One side of the joint that ties a crossbar to a drone's landing leg. A counterpart closes on it from the other side of the plane through both tubes.

Datum: where the tube axes cross, in that plane; x along the bar away from the leg.
- Leg: aluminium tube, 26.9 mm, runs through the joint. Its axis is 8 degrees off y and passes through (4.7, -33). A 5.2 mm hole lies at the datum, square to the plane.
- Crossbar: 20 mm tube, starts at x 16, with a 4.5 mm hole at x 40.
- Shared M4 bolts: (40, 0), (25, -19) and (20, 19).
- Load: a landing at 3 g pulls up to about 500 N along the bar. The joint must neither slip nor turn, with tubes that vary a little.
- Mud, fertiliser, washing.
- 12,000 a year.

Tubes of slightly varying size want a clamp, and a clamp wants some give. PA6-GF30 is stiff enough to hold and springs enough to follow the tube, and it doesn't corrode. At 12,000 a year it is moulded, troughs down, with no slides.

Two troughs with the tubes' own diameters cross at the leg's 8 degrees. The parting face stands back 0.2 mm from the plane, so with the counterpart a gap of 0.4 mm remains, and the bolts squeeze the tubes before the halves can meet.

Friction alone shouldn't hold a landing leg. A 5 mm peg, 3 mm high, therefore sits in the leg's hole, and the bolt at x 40 passes through the crossbar.

The shell is 3 mm thick round both tubes, 66 mm long on the leg, and grips the last 36 mm of the bar, with a bead at each end. A web 3.8 mm thick fills the corners and carries the other two bolts in low bosses.

CAD program (FreeCAD, mm):

```python
"""Mirrored tee half."""

import math
import FreeCAD as App
import Part
from FreeCAD import Vector

GEAR_D = 26.9
GEAR_LEAN = 9.5
HOOP = [(175, 498), (416, 114), (392, 0), (266, 0), (176, 103)]  # top, knee, toe, heel, arch
BAR_D = 20
TEE_BOLTS, PEG_D = [(40, 0), (25, 19), (20, -19)], 5
Z = Vector(0, 0, 1)


def slope(degrees):
    return math.tan(math.radians(degrees))


def sketch(points, level=0.0, inset=0.0):
    """The wire through counterclockwise convex corners (x, y, radius), moved in by inset."""
    spots, corners, edges = [Vector(p[0], p[1], level) for p in points], [], []
    for i, p in enumerate(points):
        come = (spots[i] - spots[i - 1]).normalize()
        go = (spots[(i + 1) % len(spots)] - spots[i]).normalize()
        turn = come.getAngle(go)
        tip = spots[i] + (Z.cross(come) + Z.cross(go)) * (inset / (1 + come.dot(go)))
        if p[2]:
            r = p[2] - inset
            run = r * math.tan(turn / 2)
            middle = tip + (go - come).normalize() * (r / math.cos(turn / 2) - r)
            corners.append((tip - come * run, middle, tip + go * run))
        else:
            corners.append((tip, None, tip))
    for (a, middle, b), following in zip(corners, corners[1:] + corners[:1]):
        if middle is not None:
            edges.append(Part.Arc(a, middle, b).toShape())
        edges.append(Part.LineSegment(b, following[0]).toShape())
    return Part.Wire(edges)


def drafted(points, z0, z1, draft=1.0):
    """A prism from z0 that narrows toward z1."""
    ends = [sketch(points, z0), sketch(points, z1, abs(z1 - z0) * slope(draft))]
    return Part.makeLoft(ends, True, True)


def posts(d, z0, z1, draft, at=((0, 0),)):
    """Round bosses or holes, d across at z0."""
    height = abs(z1 - z0)
    way = Vector(0, 0, math.copysign(1, z1 - z0))
    return [Part.makeCone(d / 2, d / 2 - height * slope(draft), height, Vector(x, y, z0), way) for x, y in at]


def rod(d, z0, z1, on):
    """A cylinder along the z axis of a placement."""
    return Part.makeCylinder(d / 2, z1 - z0, Vector(0, 0, z0)).transformed(on.toMatrix())


def bead(r, z, on):
    """A bevelled ring round a tube of radius r, centred at z."""
    parts = [
        Part.makeCone(r - 0.1, r + 1.2, 1.4, Vector(0, 0, z - 2.6)),
        Part.makeCylinder(r + 1.2, 2.4, Vector(0, 0, z - 1.2)),
        Part.makeCone(r + 1.2, r - 0.1, 1.4, Vector(0, 0, z + 1.2)),
    ]
    return parts[0].multiFuse(parts[1:]).transformed(on.toMatrix())


DOWN_LEG = (Vector(*HOOP[1], 0) - Vector(*HOOP[0], 0)).normalize()
TEE_LEAN = math.degrees(math.asin(-DOWN_LEG.y * math.sin(math.radians(GEAR_LEAN))))  # of the leg against the crossbar's square
TEE_BOSS = 13.5
BAR = App.Placement(Vector(0, 0, 0), App.Rotation(Vector(0, 1, 0), 90))  # z along the bar


def tee_leg(hand):
    return App.Placement(Vector(0, 0, 0), App.Rotation(Z, hand * (90 - TEE_LEAN))) * BAR


def tee_troughs(hand):
    return [rod(GEAR_D, -36, 36, tee_leg(hand)), rod(BAR_D, 0, 55, BAR)]


hand = -1

bolts = [(x, hand * y) for x, y in TEE_BOLTS]
leg = tee_leg(hand)
tee = rod(GEAR_D + 6, -33, 33, leg).fuse(rod(BAR_D + 6, 0, 52, BAR)).removeSplitter()
beads = [bead(GEAR_D / 2 + 3, z, leg) for z in (-30, 30)] + [bead(BAR_D / 2 + 3, 49, BAR)]  # beads at the ends
tee = tee.multiFuse(beads).removeSplitter()
tee = tee.common(Part.makeBox(200, 200, 100, Vector(-100, -100, 0.2))).removeSplitter()

flange = [(x, hand * y, r) for x, y, r in ((12, 30, 0), (31, 24, 5), (36, 6, 0), (34, -6, 0), (26, -24, 5), (6, -30, 0))]
tee = tee.fuse(drafted(flange, 0.2, 4, 2)).removeSplitter()
tee = tee.multiFuse(posts(9, 0.2, 7, 2, bolts[1:])).removeSplitter()
tee = tee.multiFuse(posts(9.5, 8, TEE_BOSS, 2, bolts[:1])).removeSplitter()
for trough in tee_troughs(hand):
    tee = tee.cut(trough)
tee = tee.removeSplitter()
tee = tee.multiFuse(posts(PEG_D, GEAR_D / 2 + 0.5, GEAR_D / 2 - 3, 2)).removeSplitter()
for hole in posts(4.8, TEE_BOSS, 0, 0.5, bolts):
    tee = tee.cut(hole)

result = tee.removeSplitter()
Part.show(result)
```
